This part ends a foam wing and plugs it into a drone's pod. Datum: connector centre on the root face, y aft, z outboard, in mm.

- Wing: 170 chord, 19.6 thick, nose at y −74. Foam is free to z 20, y −50 to 39.
- Pod slots, 5.3 high: plain ones at y −47 and 33 (2.6 long at the rear); hook slots y −41.7 to −37.7 and 22.3 to 26.3, their mouths flared by 0.5 all round. Room to z −15, but behind the front plain slot only to −4.6, where the latch's spring lies.
- A sprung latch moves aft behind the hooks. Its edges rest at y −40.1 and 23.9, its far face at z −3.8; it needs 0.6 more to drop in.
- Spar: 6 diameter, y −27.
- Board: face at z 8, screws at y ±17.5; its plug, 25 x 8.6, ends at z 0.5, and the pod's, 23 x 6, reaches into it through the plate.
- Loads: 20 N pull along the span; 0.42 N m twist about the spar.
- The wing may arrive 2.5° askew.
- 10,000 a year.

Foam can't hold a hook, so a nylon cap grips the wing's end. A 1.5 root plate carries two flanges that follow the skin outboard for up to 20. They thin toward their ends, so the load fades into the foam through a wide glued face.

Two plain lugs, 80 apart, take the twist: 420 N mm / 80 is about 5 N each. Two barbs, 10 long, take the pull. Their hooks stand out 1.4 and catch at z −4.4, which leaves the latch its 0.6. At 10 N each, a barb's 2 mm shank sees about 6 MPa.

The barbs end in points that steer in a wing held askew, and their slopes push the latch aside.

PA6 is tough enough for repeated snapping. The part is injection-moulded along the span. A window in the plate behind each hook lets the mould form the catching face without a slide.

The model, in build123d:

```python
"""Left root fitting, with x outboard, y aft and z up. The brief's datum lies at (40, 74, 2), as ROOT."""

import math
from functools import cache
from build123d import *

SHUT_DRAFT = 4  # where a mould's halves shut on each other
ROOT_X = 40
ROOT_CHORD = 170
LEAD_SWEEP, TRAIL_SWEEP = 5.5, -6.2
WING_ABOVE, WING_BELOW = 0.073, 0.042
TRAILING_EDGE = 2.4
SMALL_SCREW = (1.7, 1.35, 2)
POST_D = 4
SPAR_Y = 47
SPAR_Z = 2
SPAR_D = 6
PLUG_Y = 74
FITTING_PLAN, FITTING_WALL, FITTING_BEVEL = ((0, -50), (8, -49.8), (20, -40), (20, 31), (12, 38.7), (0, 39)), 1.5, (4.5, 0.7)
LUGS, BARBS, LUG_SIZE, LUG_LENGTH = (-47, 33), (-39, 25), (2, 5), 4.5
BARB_LENGTH, BARB_HOOK = 10, 1.4
BARB_POINT = (1.5, 4)
PLUG_WINDOW = (29, 10)
ROOT_POST_Y = 17.5
ROOT_BOARD_OUT = 8
SOCKET_PLATE = 1.8
LATCH_THICK = 2
BARB_ROOM = 0.6  # past the latch, which floats and rocks on its rails as it drops behind the hooks
BARB_CATCH = SOCKET_PLATE + LATCH_THICK + BARB_ROOM
ROOT = Location((ROOT_X, PLUG_Y, SPAR_Z), (0, 90, 0))  # in the wing, z outboard


def tan(degrees):
    return math.tan(math.radians(degrees))


def polygon(points, plane=Plane.XY, radius=0):
    """A sketch through corner points, with rounded corners if a radius is given."""
    with BuildSketch(plane) as sketch:
        Polygon(*points, align=None)
        if radius:
            fillet(sketch.vertices(), radius)
    return sketch.sketch


def rectangle(u0, u1, v0, v1, plane=Plane.XY, radius=0):
    return polygon([(u0, v0), (u1, v0), (u1, v1), (u0, v1)], plane, radius)


def discs(d, centres, plane=Plane.XY):
    with BuildSketch(plane) as sketch:
        with Locations(*centres):
            Circle(d / 2)
    return sketch.sketch


def both_sides(points):
    """An outline that is symmetric about its second axis, from one half."""
    return [*points, *((-u, v) for u, v in reversed(points) if u)]


def at_z(z):
    return Plane.XY.offset(z)


def aerofoil(plane, lead, trail, above, below, edge=TRAILING_EDGE, grow=0):
    """A section with the NACA four-digit thickness form and a blunt trailing edge, moved outward by grow; a shrunk one has its nose and tail cut off."""
    chord = trail - lead

    def point(u, high):
        s = u * u
        form = 2.969 * u - 1.26 * s - 3.516 * s**2 + 2.843 * s**3 - 1.036 * s**4
        return Vector(lead + chord * s, high * form + math.copysign(edge / 2, high) * s**3)

    sides, stations = [], (0, 0.06, 0.14, 0.25, 0.4, 0.55, 0.7, 0.85, 1) if grow >= 0 else (0.25, 0.4, 0.55, 0.7, 0.88)
    for high in (above, -below):
        ways = [(point(u + 1e-4, high) - point(u - 1e-4, high)) / 2e-4 for u in stations]
        outward = [Vector(-w.Y, w.X).normalized() * math.copysign(1, high) for w in ways]
        points = [point(u, high) + n * grow for u, n in zip(stations, outward)]
        sides.append(Edge.make_spline(points, [ways[0] * (1 + max(grow, 0) / 3), ways[-1]], parameters=list(stations), scale=False))
    return plane * Wire([*sides, *(Edge.make_line(sides[0] @ end, sides[1] @ end) for end in ((1,) if grow >= 0 else (0, 1)))])


def wing_lead(x):
    return (x - ROOT_X) * tan(LEAD_SWEEP)


def wing_trail(x):
    return ROOT_CHORD + (x - ROOT_X) * tan(TRAIL_SWEEP)


def wing_section(x, grow=0, nose=0, tail=0, full=1, rake=0):
    lead, chord = wing_lead(x), wing_trail(x) - wing_lead(x)
    plane = Plane((x, lead, 0), x_dir=(-tan(rake), 1, 0), z_dir=(1, tan(rake), 0))
    return aerofoil(plane, nose, chord - tail, WING_ABOVE * chord * full, WING_BELOW * chord * full, TRAILING_EDGE * math.sqrt(full), grow)


@cache
def wing_panel(x0, x1, grow=0, grow_outboard=None):
    """The straight part of the left wing between two stations."""
    return Solid.make_loft([wing_section(x0, grow), wing_section(x1, grow if grow_outboard is None else grow_outboard)], ruled=True)


ROOT_POSTS = [(0, -ROOT_POST_Y), (0, ROOT_POST_Y)]


def root_tenon(grow=0):
    """The thinned foam between the root fitting's flanges."""
    return wing_panel(ROOT_X + FITTING_WALL - grow, ROOT_X + 22, grow - 1.55, grow - 0.65)


def hook_window(y, past=0):
    """The room of the pin that reaches through the root's plate to the face of a barb's hook, or beyond it by past."""
    (thick, high), catch = LUG_SIZE, -BARB_CATCH
    with BuildPart() as window:
        stations = [(z, (z - catch) * tan(SHUT_DRAFT)) for z in (catch - past, FITTING_WALL)]
        loft([rectangle(-high / 2 - grow, high / 2 + grow, y - thick / 2 - BARB_HOOK - grow, y - thick / 2, Plane(ROOT).offset(z)) for z, grow in stations], ruled=True)
    return window.part


root, (thick, high) = Plane(ROOT), LUG_SIZE
with BuildPart() as fitting:
    add(wing_panel(ROOT_X - 1, ROOT_X + 24, 0.15))
    extrude(polygon([(ROOT_X + u, PLUG_Y + v) for u, v in FITTING_PLAN]), 20, both=True, mode=Mode.INTERSECT)
    with BuildPart(mode=Mode.SUBTRACT):  # the bevel along the root's edges
        extrude(rectangle(ROOT_X - 1, ROOT_X + FITTING_BEVEL[0], 0, ROOT_CHORD), 20, both=True)
        add(wing_panel(ROOT_X - 1, ROOT_X + FITTING_BEVEL[0] + 0.1, -FITTING_BEVEL[1], -0.01), mode=Mode.SUBTRACT)
    add(root_tenon(), mode=Mode.SUBTRACT)
    extrude(discs(POST_D, ROOT_POSTS, root.offset(1)), ROOT_BOARD_OUT - 1, taper=0.6)
    extrude(discs(SMALL_SCREW[1], ROOT_POSTS, root.offset(1.5)), ROOT_BOARD_OUT, mode=Mode.SUBTRACT)
    for y in LUGS:
        extrude(rectangle(-high / 2, high / 2, y - thick / 2, y + thick / 2, root), -LUG_LENGTH, taper=2)
    catch = ROOT_X - BARB_CATCH
    for y in BARBS:
        y0, y1, tip = PLUG_Y + y - thick / 2, PLUG_Y + y + thick / 2, ROOT_X - BARB_LENGTH
        with BuildPart():
            extrude(polygon([(ROOT_X, y0), (catch, y0), (catch, y0 - BARB_HOOK), (catch - 0.8, y0 - BARB_HOOK), (tip, y0 + 0.6), (tip, y1 - 0.4), (ROOT_X, y1)], at_z(SPAR_Z)), high, both=True)
            side = [(high / 2, 0), (high / 2 - 0.1, BARB_POINT[1] - BARB_LENGTH), (high / 2 - 0.1 - BARB_POINT[0], -BARB_LENGTH)]
            extrude(polygon(both_sides(side), Plane(ROOT * Plane.XZ.location)), 60, both=True, mode=Mode.INTERSECT)
        add(hook_window(y), mode=Mode.SUBTRACT)
    extrude(rectangle(-PLUG_WINDOW[1] / 2, PLUG_WINDOW[1] / 2, -PLUG_WINDOW[0] / 2, PLUG_WINDOW[0] / 2, root), FITTING_WALL, mode=Mode.SUBTRACT)
    extrude(discs(SPAR_D + 0.5, [(0, SPAR_Y - PLUG_Y)], root), FITTING_WALL, taper=5, mode=Mode.SUBTRACT)

result = fitting.part
```
